- Foot of a drone's plug-in obstacle sensor. It stands in sun and wind, must hold in flight and pull off by hand with 20 to 60 N.
- Datum: the scan axis; y to tail, z up from the floor of a seat in the drone's back. The seat is about 33 wide, from y -18 to 24.5, and 4 deep at its tail end; the back curves down to leave about 1 at the front corners.
- The floor is 1.2 thick, with two slots, x ±7.7 to ±10.1, y ±3.3.
- On top, at z 7.6: a motor with a 4.0 x 1.2 spigot, two M1.6 screws at (±4.25, 0) from below, and a flexible circuit passing at (0, -4.3), 2 wide.
- The motor turns a head whose flat underside is at z 8.0, out to radius 13.
- Inside: a circuit board, 15.6 x 34.2 x 0.8, underside at z 2.3, screwed from below at (0, -11) and (0, 16.8). Its plug points down at (0, 9.5).
- 20,000 a year.

Sunlight decides the material: ASA keeps its colour and toughness outdoors without paint, and is springy enough for catches.

The base is a shell with 1.2 mm walls, drafted by 5° and rounded by 2 mm on top. Two catches hang from its roof through the floor's slots. Each is about 1.3 mm thick and 7.8 mm long down to its barb, which hooks 0.55 mm under the slot's edge. Riding over that edge strains the root by 1.5 x 1.3 x 0.55 / 7.8² = 1.8 %. The barb's holding face slopes, so a firm pull releases it; I expect about 40 N, to be tested.

An opening in the roof beside each catch lets the mould form the barb without a slide. Both lie within 11.7 mm of the axis, hidden under the turning head.

The motor's spigot is centred in a 4.04 mm hole. Two bosses reach down from the roof to carry the board.

The model, in CadQuery:

```python
"""Turret base. x and y count from the scan axis; the floor of the seat is at z 71."""

import math
import cadquery as cq

WALL = 1.2
DRAFT = 1.0
SHUT_DRAFT = 3.0  # edges of windows and notches, where the mould's halves shut on each other
FINE_PILOT_D = 1.1
BOSS_D = 3.6
PILOT_SPARE = 0.6  # pilot hole beyond the screw's tip
THIN_BOARD_T = 0.8
SMALL_HOLES = 4.25
SMALL_CLEAR_D, SMALL_PILOT = 1.8, (4.0, 1.2)  # holes for the motor's screws, and its spigot: diameter, length
MOULDED_SEAT_D = SMALL_PILOT[0] + 0.04
FLEX_HOLE_AT, FLEX_HOLE_D = (0, -4.3), 2.2  # for the motor's flexible circuit
TURRET_Z = 90.5
BALL_UNDER = -11.5
PLINTH_HALF = [(11, -17.8, 9), (16.2, -10.5, 4), (13.9, 9.5, 5), (17, 17, 3.4), (0, 30, 22)]
PLINTH_Z, PLINTH_TOP, PLINTH_DRAFT, PLINTH_EDGE = 71.0, TURRET_Z + BALL_UNDER - 0.4, 5, 2.0
CATCH_X, CATCH_HALF, CATCH_BARB, CATCH_FACE = (8.7, 10.0), 3.0, 0.65, 55  # the turret pulls off at about 40 N
TURRET_BOARD_Z = 73.3
TURRET_BOARD_SCREWS = [(0, -11), (0, 16.8)]
SIDES = (1, -1)


def slope(degrees):
    return math.tan(math.radians(degrees))


def whole(half):
    """The corners of a symmetric outline, from those of its right half."""
    return half + [(-x, y, r) for x, y, r in reversed(half) if x]


def outline(corners, z, inset=0.0):
    """The wire at z through corners (x, y, radius), counterclockwise, moved in by inset."""
    points = [cq.Vector(x, y, 0) for x, y, _ in corners]
    path = cq.Workplane("XY", origin=(0, 0, z))
    for k, corner in enumerate(corners):
        come = (points[k] - points[k - 1]).normalized()
        go = (points[(k + 1) % len(points)] - points[k]).normalized()
        turn = math.atan2(come.cross(go).z, come.dot(go))
        inward = cq.Vector(-(come + go).y, (come + go).x, 0).normalized()
        tip = points[k] + inward * (inset / math.cos(turn / 2))
        radius = corner[2] - inset * math.copysign(1, turn)
        reach = radius * math.tan(abs(turn) / 2)
        rise = math.copysign(radius / math.cos(turn / 2) - radius, turn)
        start, middle, end = tip - come * reach, tip + inward * rise, tip + go * reach
        path = path.lineTo(start.x, start.y) if k else path.moveTo(start.x, start.y)
        path = path.threePointArc((middle.x, middle.y), (end.x, end.y))
    return path.close().val()


AXIS = [(0, 0)]
PLINTH = whole(PLINTH_HALF)
SMALL_SCREWS = [(SMALL_HOLES, 0), (-SMALL_HOLES, 0)]


def plinth_skin(inset=0.0):
    top = PLINTH_TOP - inset
    far = inset + (top - PLINTH_Z) * slope(PLINTH_DRAFT)
    return (
        cq.Workplane("XY")
        .add([outline(PLINTH, PLINTH_Z, inset), outline(PLINTH, top, far)])
        .toPending()
        .loft(ruled=True)
        .faces(">Z")
        .edges()
        .fillet(PLINTH_EDGE - inset)
    )


def catch_window(side):
    """Beside a catch's root, through the roof."""
    x0, x1 = CATCH_X[1] - 0.08, CATCH_X[1] + 1.25
    width, length, growth = x1 - x0, 2 * CATCH_HALF, 2 * WALL * slope(SHUT_DRAFT)
    return (
        cq.Workplane("XY", origin=(side * (x0 + x1) / 2, 0, roof))
        .rect(width, length)
        .workplane(offset=WALL)
        .rect(width + growth, length + growth)
        .loft(ruled=True)
    )


roof, under, (inner, outer) = PLINTH_TOP - WALL, PLINTH_Z - WALL, CATCH_X
barb = under - (CATCH_BARB - 0.1) / slope(CATCH_FACE)  # the holding face touches the edge of the slot in the seat's floor
catch = [(inner - 0.12, roof), (inner, under - 2.4), (outer - 0.1, under - 2.4), (outer + CATCH_BARB, under - 0.95), (outer + CATCH_BARB, barb),
         (outer + 0.1, under), (outer - 0.08, roof)]

# they hold the base in the drone's seat, and narrow toward their barbs
catch_height = roof - (under - 3)
narrowing = 2 * catch_height * slope(SHUT_DRAFT)
catch_limits = (
    cq.Workplane("XY", origin=(0, 0, under - 3))
    .rect(3 * outer - narrowing, 2 * CATCH_HALF - narrowing)
    .workplane(offset=catch_height)
    .rect(3 * outer, 2 * CATCH_HALF)
    .loft(ruled=True)
)

base = plinth_skin().cut(plinth_skin(WALL))
for side in SIDES:
    hook = (
        cq.Workplane("XZ", origin=(0, CATCH_HALF + 1, 0))
        .polyline([(side * x, z) for x, z in catch])
        .close()
        .extrude(2 * (CATCH_HALF + 1))
        .intersect(catch_limits)
    )
    base = base.union(hook)
for side in SIDES:
    base = base.cut(catch_window(side))

boss_end = TURRET_BOARD_Z + THIN_BOARD_T
boss_root = BOSS_D / 2 + (roof - boss_end) * slope(DRAFT)
for x, y in TURRET_BOARD_SCREWS:
    boss = cq.Solid.makeCone(BOSS_D / 2, boss_root, roof - boss_end, pnt=cq.Vector(x, y, boss_end))
    base = base.union(cq.Workplane(obj=boss))

pilots = (
    cq.Workplane("XY", origin=(0, 0, TURRET_BOARD_Z))
    .pushPoints(TURRET_BOARD_SCREWS)
    .circle(FINE_PILOT_D / 2)
    .extrude(4 + PILOT_SPARE)
)
motor_holes = (
    cq.Workplane("XY", origin=(0, 0, roof))
    .pushPoints(SMALL_SCREWS)
    .circle(SMALL_CLEAR_D / 2)
    .pushPoints(AXIS)
    .circle(MOULDED_SEAT_D / 2)
    .pushPoints([FLEX_HOLE_AT])
    .circle(FLEX_HOLE_D / 2)
    .extrude(WALL)
)

result = base.cut(pilots).cut(motor_holes)
```
